The fastest ring of a pipette's three-ring volume counter turns once per microlitre. It shows tenths and a fine scale of 0.02 µL, clicks at every fine line, and drives the next ring's carry.

A PA6 sleeve turns it. Take x = 0 at the sleeve's shoulder: below it the sleeve is 10.2 mm across, above it 9.8 mm with two flats 8.8 mm apart. No play is allowed here. The units ring ends at -0.1 mm and a housing wall stands at 12.8 mm. The housing is 8.4 mm from the axis.

An eight-tooth PA6 pinion (module 0.7, 20°) lies 9.8 mm off the axis. All its teeth reach 0.9 mm and every second one 2.2 mm. Turn it 90° once a turn, between 0 and 9, and lock it otherwise.

Opposite the pinion, a leaf spring's nose, rounded to 0.75 mm, presses with about 3 N from 9.1 to 12.6 mm. The window, a quarter turn from it, shows the ring up to 8.8 mm.

4–40 °C; 100,000 a year.

One turn is 1 µL, so clicks of 0.02 µL need 50 notches, 7.2° apart. They fill the top 3.9 mm, under the spring. The window is 90° from the spring, which is 12.5 notches, so the notches sit half a pitch off the 50 lines. Each click then brings a line to the index. Crests rounded to 0.15 mm let the nose ride over.

The notched end stays inside a 7.25 mm radius, the depth of the engraved marks. The marks are therefore open at that end and the mould pulls along the axis.

The bore copies the sleeve's flats and is nominally 0.04 mm tight, to leave the ring no play on the sleeve. Moulding tolerances may still make it loose, so the fit is to be tested. A 1 mm cone leads the sleeve in.

Two teeth at the lower end turn the pinion by two of its eight, or 90°. The smooth drum above them locks it, and a notch in the drum, in line with the gap between the teeth, frees it for the carry. The numerals start at 5.4 mm, clear of the locking teeth.

Ten like marks alone wouldn't tell 0.3 from 0.7, so 0 to 9 are laser-marked in line with them, 2 mm high and 1 mm wide, from 5.4 to 6.4 mm. The marks for the tenths start above the numerals, at 6.8 mm, and are wider than the fine lines. Moulded numerals would be undercuts in a mould that pulls along the axis, and ink holds poorly on acetal. In the program's axes 0 belongs at the mark on -Y and 9 at the next one toward -Z, so that the carry falls between them. The numerals stand upright when x runs to the right.

The ring is moulded in a black, laser-markable grade of acetal, which runs well against the PA6 pinion.

The model, in build123d:

```python
"""Tenths ring."""

import math
from build123d import *

PLAY = 0.1
UPPER_WALL_X = 160.5
LABEL_X = 156.5
RING_R, RING_PITCH, TENS_GEAR_X, SCALE_X, DIGITS, CLICKS = 7.5, 6.8, 139.5, 153, 10, 50
MODULE = 0.7
RING_TEETH = 20
TOOTH_WIDTH = 1.3
SECTOR = 1.1
LOCK = 1.3
UNITS_X = TENS_GEAR_X + TOOTH_WIDTH + PLAY
TENTHS_X = UNITS_X + RING_PITCH
DRIVE_TOP_D = 9.8
DRIVE_FLATS = 8.8
TOOTH_ANGLE = 360 // RING_TEETH
CLICK_R, CLICK_DEPTH, CREST = 7.25, 0.45, 0.15


def outline(*corners):
    """A flat outline through corners (u, v), or (u, v, radius) where they are rounded."""
    with BuildSketch() as flat:
        Polygon(*[c[:2] for c in corners], align=None)
        for u, v, radius in [c for c in corners if len(c) == 3]:
            fillet(flat.vertices().sort_by_distance((u, v))[0], radius)
    return flat.sketch


def turned(*corners, mode=Mode.ADD):
    """Revolves an outline of (x, radius) about X."""
    return revolve(outline(*corners), Axis.X, mode=mode)


def along(flat, x0, x1, mode=Mode.ADD):
    """Extrudes a sketch of (y, z) from x0 to x1."""
    return extrude(Plane.YZ.offset(x0) * flat, x1 - x0, dir=(1, 0, 0), mode=mode)


def gear(module, count, angles, tip=None, shift=0.0):
    """Involute teeth of a wheel of count teeth, at the given angles, on its root circle."""
    pitch, pressure, backlash = module * count / 2, math.radians(20), 0.1 * module
    base, root, tip = pitch * math.cos(pressure), pitch - (1.25 - shift) * module, tip or pitch + module
    thickness = module * (math.pi / 2 + 2 * shift * math.tan(pressure)) - backlash

    def flank(r, side):
        roll = math.acos(min(base / r, 1))
        half = thickness / (2 * pitch) + math.tan(pressure) - pressure - math.tan(roll) + roll
        return r * math.cos(half), side * r * math.sin(half)

    with BuildSketch() as tooth:
        with BuildLine():
            Polyline(flank(base, 1), flank(root - 0.2, 1), flank(root - 0.2, -1), flank(base, -1))
            for side in (1, -1):
                ThreePointArc(flank(base, side), flank((base + tip) / 2, side), flank(tip, side))
            ThreePointArc(flank(tip, 1), (tip, 0), flank(tip, -1))
        make_face()
    with BuildSketch() as wheel:
        Circle(root)
        add([Rot(Z=angle) * tooth.sketch for angle in angles])
    return wheel.sketch


def ticks(count, width, x0, x1):
    """Engraves a ring's scale."""
    with BuildSketch() as marks:
        with PolarLocations(RING_R, count):
            Rectangle(0.5, width)
    along(marks.sketch, x0, x1, Mode.SUBTRACT)


def keyed(d, flats):
    """A circle with two flats."""
    with BuildSketch() as flat:
        Circle(d / 2)
        Rectangle(d + 1, flats, mode=Mode.INTERSECT)
    return flat.sketch


def carry_teeth():
    # gives a ring, at its lower end, the two teeth that carry and the notch that frees the pinion
    notch = 270 + TOOTH_ANGLE
    pair = gear(MODULE, RING_TEETH, (notch - TOOTH_ANGLE / 2, notch + TOOTH_ANGLE / 2), RING_R - 0.06)
    with BuildSketch() as gap:
        add(Rot(Z=notch) * outline((0, 0), (8, -0.95), (8, 0.95)))
        add(pair, mode=Mode.SUBTRACT)
    along(pair, 0, SECTOR)
    along(gap.sketch, SECTOR, SECTOR + LOCK, Mode.SUBTRACT)


scale_at, drum, top = SCALE_X - TENTHS_X, LABEL_X - TENTHS_X, UPPER_WALL_X - PLAY - TENTHS_X
with BuildSketch() as clicks:  # a notch for each line of the scale, 0.02 uL
    corners = [Vector(0, CLICK_R - CLICK_DEPTH * (k % 2 == 0)).rotate(Axis.Z, k * 180 / CLICKS) for k in range(2 * CLICKS)]
    Polygon(*corners, align=None)
    fillet(clicks.vertices().sort_by_distance((0, 0))[CLICKS:], CREST)
with BuildPart() as ring:
    turned((SECTOR, 0), (SECTOR, RING_R - 0.04), (scale_at, RING_R), (drum, RING_R - 0.04), (drum, 0))
    carry_teeth()
    # 0 to 9 are laser-marked below the wide marks, 0 at -Y and 9 at the next one toward -Z
    ticks(DIGITS, 0.6, drum - 2, drum)
    ticks(CLICKS, 0.35, drum - 2, drum)
    along(clicks.sketch, drum, top)
    # its bore has a lead-in for the drive sleeve's flats
    along(keyed(DRIVE_TOP_D - 0.04, DRIVE_FLATS - 0.04), 0, top, Mode.SUBTRACT)
    turned((0, 0), (0, DRIVE_TOP_D / 2 - 0.05), (1, DRIVE_FLATS / 2 - PLAY), (1, 0), mode=Mode.SUBTRACT)

result = ring.part
```
